Each driven wheel of a heavy transporter turns on a fixed axle that sticks out from its gear case. We need 192 a year.

The case's mounting face is the datum. It has a 70 mm locating bore, 19 mm deep, and eight M20 screws on a 106 mm circle, which come through from behind and reach 30 mm past the face. Two tapered roller bearings carry the hub: 100 x 150 x 32 mm starting at 88 mm, and 90 x 140 x 32 mm starting at 188 mm. A self-locking M90 x 2 nut, 16 mm wide, follows at 220 mm and sets the bearings. From 4 mm above the face to the inner bearing, the axle is surrounded by the turning hub, whose bore is 150 mm. The tyre's middle is at 171 mm and carries up to 115 kN. The space inside is filled with grease.

The axle is a short cantilever, so it is thickest at the case. Its base is 146 mm in diameter, about the most that the 150 mm hub bore allows, and holds eight M20 threads 35 mm deep. It keeps that diameter for 45 mm, to give the threads metal, then tapers to a 116 mm shoulder for the inner bearing. The bending moment at the face is 115 kN x 171 mm = 19.7 kN m, or about 93 kN in the most loaded screw. At the shoulder of the 100 mm seat the stress is 115 kN x 83 mm / 98,200 mm³ = 97 MPa, comfortable for quenched and tempered 42CrMo4. A sharp corner between seat and shoulder, though, would invite a fatigue crack and couldn't be ground. This corner therefore has a 1.5 mm radius, ground together with the seat; the bearing's own 2 mm corner clears it. Even with the radius, the stress in the corner is about 2.4 times as high, or 230 MPa, against a yield strength of 550 MPa at this thickness.

The inner seat is 0.04 mm oversize, to press the bearing on. The outer seat is 0.03 mm undersize, so the nut can push its bearing along and set the pair. A 70 mm spigot centres the axle. Seats and thread are turned in one chucking, so they share an axis, and the inner seat is then ground.

The part in CadQuery (millimetres):

```python
"""Stub axle."""

import cadquery as cq
from math import cos, radians, sin, tan


def polar(r, angle):
    return r * cos(radians(angle)), r * sin(radians(angle))


def pitch_circle(d, count, start=0.0):
    return [polar(d / 2, start + 360 * k / count) for k in range(count)]


PITCH = {3: 0.5, 4: 0.7, 5: 0.8, 6: 1, 8: 1.25, 10: 1.5, 12: 1.75, 16: 2, 20: 2.5, 36: 4}
TAP_DRILL = {3: 2.5, 4: 3.3, 5: 4.2, 6: 5, 8: 6.8, 10: 8.5, 12: 10.2, 16: 14, 20: 17.5, 36: 32}
RUN_OUT = 3  # pitches drilled past a blind thread
DRILL_POINT = 140
BEARING_PRESS = 0.04
BEARING_SLIP = 0.03
SLIP = 0.06
RELIEF = 5
CASE_W = 128
CASE_WALL = 46
AXLE_THREAD_L = 35
AXLE_W = CASE_W + CASE_WALL
AXLE_SPIGOT, AXLE_BASE, AXLE_SHOULDER = (70, 18), (146, 45), 116
AXLE_SCREW = 20
AXLE_BOLTS = pitch_circle(106, 8)
SEAT_R = 1.5  # ground together with the inner seat; the bearing's own corner is 2
INNER_BEARING, INNER_BEARING_W = (100, 150, 32), 262  # 32020
OUTER_BEARING, OUTER_BEARING_W = (90, 140, 32), 362  # 32018
AXLE_END_W = 414


def half_section(points):
    """The section of a round piece from (diameter, z) points."""
    return cq.Workplane("XZ").polyline([(d / 2, z) for d, z in points]).close()


def blind_thread(d, depth):
    """The tool for a blind threaded hole that runs up from the origin."""
    drill = TAP_DRILL[d]
    end = depth + RUN_OUT * PITCH[d]
    tip = end + drill / 2 / tan(radians(DRILL_POINT / 2))
    section = half_section([(0, 0), (d, 0), (d, depth), (drill, depth), (drill, end), (0, tip)])
    return section.revolve(360, (0, 0, 0), (0, 1, 0))


def groove(d, size):
    """The four points of a groove (diameter, start, width) in a face of diameter d."""
    root, start, width = size
    return [(d, start), (root, start), (root, start + width), (d, start + width)]


INNER_SEAT, NUT_SEAT, AXLE_L = INNER_BEARING_W - AXLE_W, OUTER_BEARING_W + OUTER_BEARING[2] - AXLE_W, AXLE_END_W - AXLE_W
AXLE_RELIEF, CONE_SEAT, SLIDING_SEAT = (OUTER_BEARING[0] - 3, NUT_SEAT - RELIEF - 1, RELIEF), INNER_BEARING[0] + BEARING_PRESS, OUTER_BEARING[0] - BEARING_SLIP
AXLE_SECTION = [(0, -AXLE_SPIGOT[1]), (AXLE_SPIGOT[0] - 2, -AXLE_SPIGOT[1]), (AXLE_SPIGOT[0] - SLIP, 1 - AXLE_SPIGOT[1]), (AXLE_SPIGOT[0] - SLIP, 0), (AXLE_BASE[0], 0), AXLE_BASE,
                (AXLE_SHOULDER, INNER_SEAT - 8), (AXLE_SHOULDER, INNER_SEAT), (CONE_SEAT, INNER_SEAT), (CONE_SEAT, INNER_SEAT + INNER_BEARING[2] + 2),
                (SLIDING_SEAT, OUTER_BEARING_W - AXLE_W - 6), *groove(SLIDING_SEAT, AXLE_RELIEF), (SLIDING_SEAT, AXLE_L - 2), (OUTER_BEARING[0] - 4, AXLE_L), (0, AXLE_L)]

axle = half_section(AXLE_SECTION).revolve(360, (0, 0, 0), (0, 1, 0))
axle = (
    axle.edges("%CIRCLE")
    .filter(lambda e: abs(e.radius() - CONE_SEAT / 2) < 0.01)
    .sort(lambda e: e.Center().z)[0]
    .fillet(SEAT_R)
)
thread = blind_thread(AXLE_SCREW, AXLE_THREAD_L).val()
axle = axle.cut(cq.Workplane("XY").pushPoints(AXLE_BOLTS).eachpoint(lambda loc: thread.moved(loc)))

result = axle
```
